The base of a locker is a steel channel bent round the front and both sides, open at the rear, and this part closes it and holds the sides at their distance when the locker is shoved across a floor. From the centre plane, the rear and the ground: the sides' inner faces are 303.5 either side, with an inside bend radius of 1; their flanges reach in to 280 either side, and the flanges' inner faces are at heights 4.5 and 98.5. Screws through these flanges, 35 forward of the rear, must stay accessible. Floors are mopped daily. Each locker has one, which makes 4,000 a year.

A flat strip across the rear would hold the distance but buckle easily when the sides are pushed together. I fold a channel 94 mm high, with 16 mm returns, that fits between the flanges of the base. Each return laps a flange over 22.5 x 16 mm, enough for spot welds at all four corners, and these corners keep the base square.

The returns end 19 mm short of the screws' centres. The length is 605 mm, which leaves 1 mm at each side for the bend radius.

With its two folds, 0.8 mm DC01 will do. The blank is a plain rectangle without holes, so it is sheared on a guillotine, folded twice and powder coated with the base. Its lower face is 4.5 mm above the ground, out of the mopping water.

The model, in FreeCAD:

```python
"""Plinth tie. x runs from the centre plane, z from the ground, and y from the locker's front: the rear is at y = DEPTH."""

import FreeCAD as App
import Part
from FreeCAD import Vector

WIDTH = 610
DEPTH = 500
PLINTH_H = 100
T, BEND_R = 0.8, 1  # sheet and inside radius of the folds
RETURN = 16
PLINTH_T = 1.5
GLIDE_H = 3

low, high = GLIDE_H + PLINTH_T, PLINTH_H - PLINTH_T
x = WIDTH / 2 - BEND_R - PLINTH_T


def rounded_box(depth, bottom, top, radius):
    """Box from the front of the returns, with its two long rear edges rounded."""
    box = Part.makeBox(2 * x, depth, top - bottom, Vector(-x, DEPTH - RETURN, bottom))
    rear = DEPTH - RETURN + depth
    edges = [
        e for e in box.Edges
        if e.BoundBox.XLength > x and abs(e.CenterOfMass.y - rear) < 1e-4
    ]
    return box.makeFillet(radius, edges)


outside = rounded_box(RETURN, low, high, BEND_R + T)
inside = rounded_box(RETURN - T, low + T, high - T, BEND_R)

result = outside.cut(inside)
Part.show(result)
```
